This is the motor gear of a small electric helicopter. It drives an acetal wheel of 100 teeth, module 0.5, 20 degrees, with a profile shift of -0.4 and a face 3 mm wide. Centres are 27.5 mm apart and the reduction is 10 to 1.

From the motor's mounting face, the knurled shaft is 2.02 mm in diameter and 15 mm long. The wheel's teeth lie between 13.5 and 16.5 mm from the same face, so the shaft ends halfway across them. When the motor is changed, your part has to come out with it through a 6.6 mm hole.

It runs at up to 17,000 rpm and sees 22 mN m at the peak. There is no lubrication. We build 20,000 a year.

Ratio and centres leave 10 teeth. So few would be undercut at the root, so the profile is shifted outward by 0.4, which matches the wheel. That also makes the teeth pointed: a full addendum would leave a land of only 0.07 mm at the tip. I shorten it to 0.8 module, and the land is 0.24 mm. The tip diameter is then 6.2 mm, which passes the 6.6 mm hole.

The length is 8 mm. Pressed on from 9 to 17 mm below the motor's face, it grips 6 mm of shaft and still covers the whole wheel beyond the shaft's end. The bore is 2 mm for a press fit, with 1.07 mm of metal left under the tooth roots.

At the peak a tooth carries 22 / 2.5 = 8.8 N. Free-cutting brass bears that, runs well on acetal, and hobs cleanly from a turned blank.

CAD program (CadQuery, mm):

```python
"""Pinion. Z = 0 is its far end, 17 mm below the motor's mounting face; Z points to the motor."""

import math
import cadquery as cq

MODULE = 0.5
PINION_TEETH = 10
SHIFT = 0.4
BACKLASH = 0.06
PINION_L = 8
PINION_BORE = 2
PINION_ADDENDUM = 0.8                          # in modules: the shortened teeth keep a land of 0.24 and a contact ratio of 1.36
cos = lambda a: math.cos(math.radians(a))
tan = lambda a: math.tan(math.radians(a))


def spur_teeth(teeth, shift, addendum=1):
    """Outline of a 20 degree involute wheel with a tooth on +X."""
    pitch_r = MODULE * teeth / 2
    base, tip, root = pitch_r * cos(20), pitch_r + MODULE * (addendum + shift), pitch_r - MODULE * (1.25 - shift)
    involute = lambda r: math.tan(a := math.acos(min(base / r, 1))) - a
    half = lambda r: (MODULE * (math.pi / 2 + 2 * shift * tan(20)) - BACKLASH) / (2 * pitch_r) + involute(pitch_r) - involute(r)
    at = lambda r, k, side: (r * math.cos(a := 2 * math.pi * k / teeth + side * half(r)), r * math.sin(a))
    middle = (tip + root) / 2
    outline = cq.Workplane("XY").moveTo(*at(root, 0, -1))
    for k in range(teeth):
        outline = (
            outline.threePointArc(at(middle, k, -1), at(tip, k, -1))
            .lineTo(*at(tip, k, 1))
            .threePointArc(at(middle, k, 1), at(root, k, 1))
        )
        if k < teeth - 1:
            outline = outline.lineTo(*at(root, k + 1, -1))
    return outline.close()


pinion = (
    spur_teeth(PINION_TEETH, SHIFT, PINION_ADDENDUM)
    .extrude(PINION_L)
    .faces(">Z")
    .workplane(origin=(0, 0, PINION_L))
    .hole(PINION_BORE)
)

result = pinion
```
